The right front opening of a machine's base needs a door, so that the drip tray under the vacuum pump can be checked. Datum: the opening's middle, in the plane of the frame's front; x right, z up, in mm.
- Opening: 527.5 wide, 360 high.
- Two hinges at z ±112, pins at x 264.75 and 6 in front of the plane; their leaves are welded to the door's face before it is painted. It swings 180°.
- A stop strip along the left edge, 20 wide and 3 thick, its front 20 behind the plane.
- Flat latch at x -199.25: a 22 barrel at z 57, a 12 spigot at z -3. Its tongue turns 24 behind the plane.
- Air grille, 484 x 54, on the face at z -138: M3 screws at x ±230, slots within 420 x 36.
- Worked by hand, indoors.
- Ten a year.

A shallow pan gives a stiff door from thin sheet. This one is DC01, 1.5 mm thick, laser-cut, folded on all four sides and powder-coated. It measures 521.5 x 354 mm, which leaves a 3 mm gap all round.

The rims are 20 mm deep, so the left one lands on the stop strip when the face is flush with the frame. The latch's tongue, 24 mm back, then turns behind the 3 mm strip with 1 mm to spare. The rims end short of the corners, so that they fold without meeting.

The latch has two holes, 22.2 and 12.2 mm; the second keeps it from turning with its handle. Behind the grille a window of 432 x 44 mm clears the field of slots by 6 mm at the ends and 4 mm above and below, so it doesn't choke them. The M3 threads are cut straight into the sheet. Three turns are enough for a light grille.

The part in OpenSCAD (millimetres):

```openscad
// Right door, drawn as seen from inside the machine: the origin is the opening's middle,
// x runs to the brief's left, y up and z into the machine. The face lies on z = 0, the latch toward +x.

$fn = 96;

eps = 0.01;
SIDES = [-1, 1];
SHEET = 1.5;  // thickness of the door's sheet
BASE_W = 1280;
DECK_Z = 616;
TUBE = 75;
SILL_Z = 100;
DECK_T = 6;
RAIL_Z = DECK_Z - DECK_T - TUBE;  // underside of the top rails
POST_H = RAIL_Z - SILL_Z - TUBE;
EDGE_X = (BASE_W - TUBE) / 2;
LEAF_W = EDGE_X - TUBE - 6;
LEAF_H = POST_H - 6;
LEAF_T = 20;
LATCH_X = 102;
LATCH_Z = 27;
LATCH_PIVOT = 30;
LATCH_HOLES = [[22, LATCH_PIVOT], [12, -LATCH_PIVOT]];  // diameter, height from the latch's middle
GRILLE_W = 484;
GRILLE_H = 54;
GRILLE_Z = -138;
GRILLE_PITCH = 72;

module rectangle(w, h, r) {
    offset(r) square([w - 2 * r, h - 2 * r], center = true);
}

module drill(d, a, b, at) {
    translate([at[0], at[1], a - eps])
        cylinder(d = d, h = b - a + 2 * eps);
}

// Upright U with rounded lower corners of radius r about (+-(w / 2 - bend), bend)
module trough(w, top, bend, r) {
    hull() {
        for (s = SIDES)
            translate([s * (w / 2 - bend), bend]) circle(r);
        translate([-(w / 2 - bend + r), bend])
            square([2 * (w / 2 - bend + r), top - bend]);
    }
}

// Section of a sheet with two flanges, bent to an inside radius t
module folded(w, depth, t) {
    difference() {
        trough(w, depth, 2 * t, 2 * t);
        trough(w, depth + eps, 2 * t, t);
    }
}

// A sheet on z = 0 with four flanges toward +z and relieved corners
module pan(w, h, depth, t) {
    rotate([90, 0, 0])
        linear_extrude(h - 5 * t, center = true) folded(w, depth, t);
    rotate([90, 0, 90])
        linear_extrude(w - 5 * t, center = true) folded(h, depth, t);
}

module left_door() {  // its face lies on z = 0, the latch toward -x
    difference() {
        pan(LEAF_W, LEAF_H, LEAF_T, SHEET);
        translate([0, GRILLE_Z, -eps])
            linear_extrude(SHEET + 2 * eps)
                rectangle(6 * GRILLE_PITCH, GRILLE_H - 10, 3);
        for (s = SIDES)
            drill(3, 0, SHEET, [s * (GRILLE_W / 2 - 12), GRILLE_Z]);
        for (hole = LATCH_HOLES)
            drill(hole[0] + 0.2, 0, SHEET, [LATCH_X - EDGE_X / 2, LATCH_Z + hole[1]]);
    }
}

mirror([1, 0, 0]) left_door();
```
